Each of a floor robot's two side brushes hangs on the output shaft of a flat gearbox, and this part is that shaft with its gear, 200,000 a year. Heights run downward from the gear's upper limit: a pinion of 12 teeth, module 0.5 and shift +0.3 meshes over the first 3 mm at 13 mm centres, a fixed 3 mm stud of the cover reaches down 3 mm on the axis, a 7.2 mm bearing bore runs from 3.2 to 14.4 mm, and the brush's hub, with a 4.9 mm square hole, lies from 15.2 to 18.5 mm and must come off with a screwdriver. It turns at 150 rpm with 0.032 N m and must stand 0.16 N m when the brush catches, with dust and hair at its lower end.

Gear, shaft and brush seat are moulded together in acetal, which turns in a plastic bore without a bush. The centres give 40 teeth, 3 mm wide, with a shift of -0.3. A caught brush loads them with 0.16 / 0.010 = 16 N.

The shaft is 7 mm across and slightly tapered, like the moulded bore it runs in. Below it a 4.8 mm square post, 3.3 mm long, fills the hub's hole and carries the torque. Its corners are trimmed to 6.2 mm across. At 0.16 N m the twist gives it less than 10 MPa.

A 3.2 mm bore from above runs on the cover's stud, so the shaft is guided at both ends. A cored hole from below takes a 2.2 mm screw that holds the brush. Together the two holes thin out the shaft, and the gear's web is cored to 1.8 mm, which limits sink marks.

The model, in build123d:

```python
"""Brush gear. The last gear of a side brush, with its shaft and the square post for the brush.

Z points up from the gear's lower face, so a height in the brief is 3 - z."""

import math
from functools import cache
from build123d import *

THIN = 2.0
DRAFT = 0.6


def polar(r, degrees, about=(0, 0)):
    return (about[0] + r * math.cos(math.radians(degrees)), about[1] + r * math.sin(math.radians(degrees)))


SMALL_PILOT = 1.75
SIDE_WHEEL = (0.5, 40, -0.3)
BACKLASH = 0.1
SIDE_Z = 20.2
SIDE_GEAR_W = 3
SIDE_GEAR_Z = THIN + 0.2
SIDE_SHAFT = 7
SIDE_POST = 4.8
HUB_TOP = 10.2
HUB_SEAT = 6.9


def rects(points, w, h, r=0):
    with BuildSketch() as s:
        with Locations(*points):
            RectangleRounded(w, h, r) if r else Rectangle(w, h)
    return s.sketch


def discs(points, d):
    with BuildSketch() as s:
        with Locations(*points):
            Circle(d / 2)
    return s.sketch


def disc(d, at=(0, 0)):
    return discs([at], d)


def square(size):
    return rects([(0, 0)], size, size)


@cache
def teeth(module, count, shift):
    """Involute teeth of 20 degrees. A pinion has a tooth on the X axis and a wheel has a gap, so that gears in a row mesh."""
    pressure, pitch = math.radians(20), module * count / 2
    base, tip, root = pitch * math.cos(pressure), pitch + module * (1 + shift), pitch - module * (1.25 - shift)
    involute = lambda a: math.tan(a) - a
    thickness = module * (math.pi / 2 + 2 * shift * math.tan(pressure)) - BACKLASH / 2
    half = lambda r: math.degrees(thickness / 2 / pitch + involute(pressure) - involute(math.acos(min(base / r, 1))))
    start, step = max(base, root), 360 / count
    radii = (start, (start + tip) / 2, tip)
    with BuildSketch() as s:
        with BuildLine() as tooth:
            ThreePointArc([polar(r, -half(r)) for r in radii])
            Line(polar(tip, -half(tip)), polar(tip, half(tip)))
            ThreePointArc([polar(r, half(r)) for r in radii[::-1]])
            gap = [polar(start, half(start)), polar(root, half(root)), polar(root, step - half(root)), polar(start, step - half(start))]
            Polyline(gap if start > root else gap[1:3])
            add([tooth.line.rotate(Axis.Z, k * step) for k in range(1, count)])
        make_face()
    return s.sketch.rotate(Axis.Z, 0 if shift > 0 else step / 2)


def prism(sketch, z0, z1, taper=DRAFT, on=Plane.XY):
    """The sketch extruded from height z0 to z1 of a plane, narrowing by the taper on its way."""
    solids = []
    for face in sketch.faces():
        solid = extrude(face.moved(Pos(0, 0, z0)), z1 - z0, dir=(0, 0, 1), mode=Mode.PRIVATE).solid()
        if taper:
            flanks = [f for f in solid.faces() if abs(f.normal_at().Z) < 0.5]
            solid = solid.draft(flanks, Plane.XY.offset(z0), taper if z1 > z0 else -taper)
        solids.append(solid.moved(on.location))
    return Part(solids)


def pad(sketch, z0, z1, taper=DRAFT, on=Plane.XY):
    add(prism(sketch, z0, z1, taper, on))


def pocket(sketch, z0, z1, taper=DRAFT, on=Plane.XY):
    add(prism(sketch, z0, z1, taper, on), mode=Mode.SUBTRACT)


def pierce(sketch, z0, z1, on=Plane.XY):
    pocket(sketch, z0, z1, 0, on)


def pilots(points, d, z0, z1, on=Plane.XY):
    """Cored holes for thread-forming screws, which enter at z0."""
    pocket(discs(points, d + 0.05), z0, z1, 0.5, on)


def webbed(gear, width, hub):
    """A wheel from z = 0, cored on both faces between its hub and its rim."""
    pad(teeth(*gear), 0, width, 0)
    web = disc(gear[0] * (gear[1] - 3.1) - 3) - disc(hub)
    pierce(web, 0, width / 2 - 0.9)
    pierce(web, width / 2 + 0.9, width)


shoulder, tip = HUB_TOP - SIDE_Z - SIDE_GEAR_Z, HUB_SEAT - SIDE_Z - SIDE_GEAR_Z
with BuildPart() as p:
    webbed(SIDE_WHEEL, SIDE_GEAR_W, SIDE_SHAFT + 2)
    pad(disc(SIDE_SHAFT), 0, shoulder, 0.5)
    pad(square(SIDE_POST) & disc(6.2), shoulder, tip, 0)
    pocket(disc(3.2), SIDE_GEAR_W, shoulder + 6, 0.5)
    pilots([(0, 0)], SMALL_PILOT, tip, shoulder + 7)

result = p.part
```
